This plate is the base of a small racing-type quadcopter: everything else stands on it. Datum is its centre, x right, y forward, in mm.

- Four arms, 5 thick, lie on top. Each has an M3 screw from below at (±14, ±27.7) and an M3 x 10 screw from above at (±26.9, ±36.4).
- The latter enter self-clinching nuts in the underside: 4.2 shank, 6.3 flange, 1.5 high, for sheet to 90 HRB. Screws should pass the nut by one pitch.
- M3 posts stand at (±12, 69.7) and (±10, -74).
- Boards: 30.5 (M3) and 20 (M2) hole squares at the centre, another 20 square at (0, -54.8).
- Two upright camera plates, 2 thick, centred on x = ±10.5, have push-fit tabs at y 39.5 to 43.7, 47.6 to 57.4 and 61.3 to 65.5.

A hard landing pulls one nut with 540 N. Weight matters, and it gets damp. The shop cannot cut carbon or glass sheet. We need 2,000 a year.

The screw length sets the thickness: 10 less the 5 mm arm, the 1.5 mm nut and one 0.5 mm pitch leaves 3 mm. With carbon and glass excluded, I choose 7075-T6. At about 87 HRB it is within the nuts' limit. The 540 N pull puts only 31 MPa under a nut's flange.

The plate is drilled, pocketed and routed from sheet, then anodised against damp. Pockets in the underside leave a 1 mm floor and a flat deck. Between them I keep a solid beam 8.6 mm wide under each pair of arm roots, side rails about 3.1 mm wide at the waist, and a boss at each board hole. Windows take out more weight.

The plate narrows to 38.8 mm at the waist and spreads into four lobes that carry the nuts. The tab slots are 2.1 mm wide, and their round ends stop the tabs' corners. The holes for the posts and the inner arm screws have a small countersink below to guide the screw.

The model, in CadQuery:

```python
"""Bottom plate."""

import math
import cadquery as cq

BOTTOM_T = 3
CAMERA_T = 2
POCKET_FLOOR, POCKET_R = 1, 1.6
NUT_SHANK_D = 4.2
M3_HOLE, M2_HOLE = 3.2, 2.1
HOLE_LEAD = 0.3  # where a screw enters from below
NOSE_POST, MIDDLE_POST, TAIL_POST = (12, 69.7), (14, 27.7), (10, -74)
ARM_ANGLE = 34  # from the cross axis
ARM_SCREW_REACH = 15.5
CAMERA_W = 19  # micro camera, M2 side screws
CAMERA_X = (CAMERA_W + CAMERA_T) / 2
CAMERA_REAR, CAMERA_FRONT = 39.5, 65.5
CAMERA_MID = (CAMERA_REAR + CAMERA_FRONT) / 2
TAB_L, LONG_TAB_L = 4.2, 9.8
TAB_SIDE_PLAY, TAB_END_PLAY = 0.1, 0.05  # a push fit
SLOT_W = CAMERA_T + TAB_SIDE_PLAY
SLOT_RUNOUT = (SLOT_W - math.sqrt(SLOT_W**2 - CAMERA_T**2) + TAB_END_PLAY) / 2  # the round end stops the tab's corners
TOP_TABS = [(CAMERA_REAR + TAB_L / 2, TAB_L), (CAMERA_FRONT - TAB_L / 2, TAB_L)]
BOTTOM_TABS = [*TOP_TABS, (CAMERA_MID, LONG_TAB_L)]
LARGE_STACK, SMALL_STACK = 30.5, 20  # flight controller hole squares, M3 and M2
LARGE_STACK_HOLE, REAR_STACK_Y = 3.1, -54.8
WAIST_X, WAIST_Y, WAIST_SWEEP = 19.4, 13, 38
LOBE_X, LOBE_INNER_Y, LOBE_OUTER_Y = 31.6, 34.5, 42.2  # the lobe's end under the arm
BOTTOM_OUTLINE = [
    (0, 77.5, 2), (7.2, 74.4, 2), (15, 74.4, 1.5), (15, 59.5, 1), (13.8, 57.6, 1.5), (14.1, 38.3, 7),
    (LOBE_X, LOBE_OUTER_Y, 4), (LOBE_X, LOBE_INNER_Y, 5, -WAIST_SWEEP), (WAIST_X, WAIST_Y, 10),
    (WAIST_X, -WAIST_Y, 10, -WAIST_SWEEP), (LOBE_X, -LOBE_INNER_Y, 5), (LOBE_X, -LOBE_OUTER_Y, 4),
    (17.8, -41.6, 8), (13.2, -77.3, 2.5), (8.4, -77.3, 2), (6.6, -75.7, 1.5),
]
WINDOW_R = 1.1
NOSE_WINDOW = [(0, 72.2, 2), (7, 66.8, 2), (7, 62, 2), (3, 58.5, 2)]  # its right half, front to rear
CAMERA_BAY_WINDOW = dict(at=(5, 48.6), length=12, flat=6, width=5.2)
REAR_BAY_WINDOW = dict(at=(7.1, REAR_STACK_Y), length=17.6, flat=8.6, width=6)
DIAMOND_WINDOW = [(0, 23.2, 1), (2.8, 13.9, 2), (0, 8.6, 1)]
TRIANGLE_WINDOW = [(16.3, 10.4, WINDOW_R), (16.3, -10.4, WINDOW_R), (11, 0, 2.5)]
BEAM_INNER_Y, BEAM_OUTER_Y, BEAM_KNEE_X = 23.4, 32, 14.5
RIB_W, SMALL_BOSS_R, LARGE_BOSS_R = 1.2, 2.2, 3.1
SMALL_BOSS_NEAR, SMALL_BOSS_FAR = SMALL_STACK / 2 - SMALL_BOSS_R, SMALL_STACK / 2 + SMALL_BOSS_R
LARGE_BOSS_NEAR, LARGE_BOSS_FAR = LARGE_STACK / 2 - LARGE_BOSS_R, LARGE_STACK / 2 + LARGE_BOSS_R
BOSS_CORNER_R, RAIL_X, BAY_POCKET_X, TAIL_POCKET_X, SPINE_POCKET_X = 2, 17, 8.2, 6.8, 3
WAIST_POCKET = [  # one of four
    (RIB_W / 2, BEAM_INNER_Y, POCKET_R), (RAIL_X, BEAM_INNER_Y, POCKET_R), (RAIL_X, LARGE_BOSS_FAR, POCKET_R),
    (LARGE_BOSS_NEAR, LARGE_BOSS_FAR, 3), (LARGE_BOSS_NEAR, SMALL_BOSS_FAR, POCKET_R), (SMALL_BOSS_NEAR, SMALL_BOSS_FAR, BOSS_CORNER_R),
    (SMALL_BOSS_NEAR, SMALL_BOSS_NEAR, BOSS_CORNER_R), (13.4, SMALL_BOSS_NEAR, POCKET_R), (10, RIB_W / 2, POCKET_R),
    (RIB_W / 2, RIB_W / 2, POCKET_R), (RIB_W / 2, 8, POCKET_R), (4.3, 13.8, 3),
]
FORE_POCKET = [(BEAM_KNEE_X, BEAM_OUTER_Y, POCKET_R), (23, 37.6, POCKET_R), (BAY_POCKET_X, 37.6, BOSS_CORNER_R), (BAY_POCKET_X, 42, POCKET_R)]
AFT_POCKET = [
    (BEAM_KNEE_X, -BEAM_OUTER_Y, POCKET_R), (25.5, -39.8, POCKET_R), (15.5, -42.6, 6), (TAIL_POCKET_X, -42.6, BOSS_CORNER_R),
    (TAIL_POCKET_X, -45.3, POCKET_R), (SPINE_POCKET_X, -49.6, 3), (SPINE_POCKET_X, -60, 3), (TAIL_POCKET_X, -64.3, POCKET_R), (TAIL_POCKET_X, -74.4, POCKET_R),
]


def left_and_right(*places):
    return [(side * x, y) for x, y in places for side in (1, -1)]


def four_corners(x, y):
    return left_and_right((x, y), (x, -y))


def slanted(x, y, angle):
    """The place (x, y) turned about the origin."""
    c, s = math.cos(math.radians(angle)), math.sin(math.radians(angle))
    return x * c - y * s, x * s + y * c


def on_arm(reach):
    """The place on the front right shank at that distance from its post."""
    x, y = slanted(reach, 0, ARM_ANGLE)
    return MIDDLE_POST[0] + x, MIDDLE_POST[1] + y


END_POSTS = left_and_right(NOSE_POST, TAIL_POST)
MIDDLE_POSTS = four_corners(*MIDDLE_POST)
ARM_SCREWS = four_corners(*on_arm(ARM_SCREW_REACH))
FROM_BELOW = cq.Plane(origin=(0, 0, 0), xDir=(-1, 0, 0), normal=(0, 0, -1))  # y still points to the nose


def in_full(corners):
    return [(*corner, 0, 0)[:4] for corner in corners]


def both_halves(half):
    """A symmetric outline from its right half."""
    right = in_full(half)
    arcs = [0, *(arc for *_, arc in right)]
    left = [(-x, y, r, arc) for (x, y, r, _), arc in zip(right, arcs)][::-1]
    if right[-1][0] == 0:
        right.pop()
    if left[-1][0] == 0:
        left.pop()
    return right + left


def outline(corners):
    """The sketch inside a list of corners."""
    corners = in_full(corners)
    path = cq.Workplane("XY").moveTo(*corners[0][:2])
    for (*_, arc), (x, y, *_) in zip(corners, corners[1:]):
        path = path.radiusArc((x, y), arc) if arc else path.lineTo(x, y)
    sketch = cq.Sketch().face(path.close().val())
    for x, y, radius, _ in corners:
        if radius:
            sketch = sketch.reset().vertices(cq.selectors.NearestToPointSelector((x, y, 0))).fillet(radius)
    return sketch.reset()


def hexagon(at, length, flat, width):
    """A six-sided window that points fore and aft."""
    half = [(0, length / 2), (width / 2, flat / 2), (width / 2, -flat / 2), (0, -length / 2)]
    return outline([(at[0] + x, at[1] + y, WINDOW_R) for x, y, *_ in both_halves(half)])


def prism(height, *sketches):
    return cq.Workplane("XY").placeSketch(*sketches).extrude(height)


plate = prism(BOTTOM_T, outline(both_halves(BOTTOM_OUTLINE)))

# windows and slots in left and right pairs
side_windows = prism(BOTTOM_T, hexagon(**CAMERA_BAY_WINDOW), hexagon(**REAR_BAY_WINDOW), outline(TRIANGLE_WINDOW))
plate = plate.cut(side_windows.mirror("YZ", union=True))
for y, length in BOTTOM_TABS:  # the slots' round ends run out past the tabs' corners
    plate = plate.cut(
        cq.Workplane("XY")
        .pushPoints(left_and_right((CAMERA_X, y)))
        .slot2D(length + 2 * SLOT_RUNOUT, SLOT_W, 90)
        .extrude(BOTTOM_T)
    )

# windows on the centre line
plate = plate.cut(prism(BOTTOM_T, outline(both_halves(DIAMOND_WINDOW))).mirror("XZ", union=True))
plate = plate.cut(prism(BOTTOM_T, outline(both_halves(NOSE_WINDOW))))

# pockets in the underside
POCKET_DEPTH = BOTTOM_T - POCKET_FLOOR
waist_pockets = prism(POCKET_DEPTH, outline(WAIST_POCKET)).mirror("YZ", union=True).mirror("XZ", union=True)
plate = plate.cut(waist_pockets)
plate = plate.cut(prism(POCKET_DEPTH, outline(both_halves(FORE_POCKET)), outline(both_halves(AFT_POCKET))))

result = (
    plate.copyWorkplane(cq.Workplane(FROM_BELOW))
    .pushPoints(END_POSTS + MIDDLE_POSTS)
    .cskHole(M3_HOLE, M3_HOLE + 2 * HOLE_LEAD, 90)
    .rarray(LARGE_STACK, LARGE_STACK, 2, 2)
    .hole(LARGE_STACK_HOLE)
    # nut seats, left sharp to flow into the nut's groove
    .pushPoints(ARM_SCREWS)
    .hole(NUT_SHANK_D)
    .rarray(SMALL_STACK, SMALL_STACK, 2, 2)
    .hole(M2_HOLE)
    .center(0, REAR_STACK_Y)
    .rarray(SMALL_STACK, SMALL_STACK, 2, 2)
    .hole(M2_HOLE)
)
```
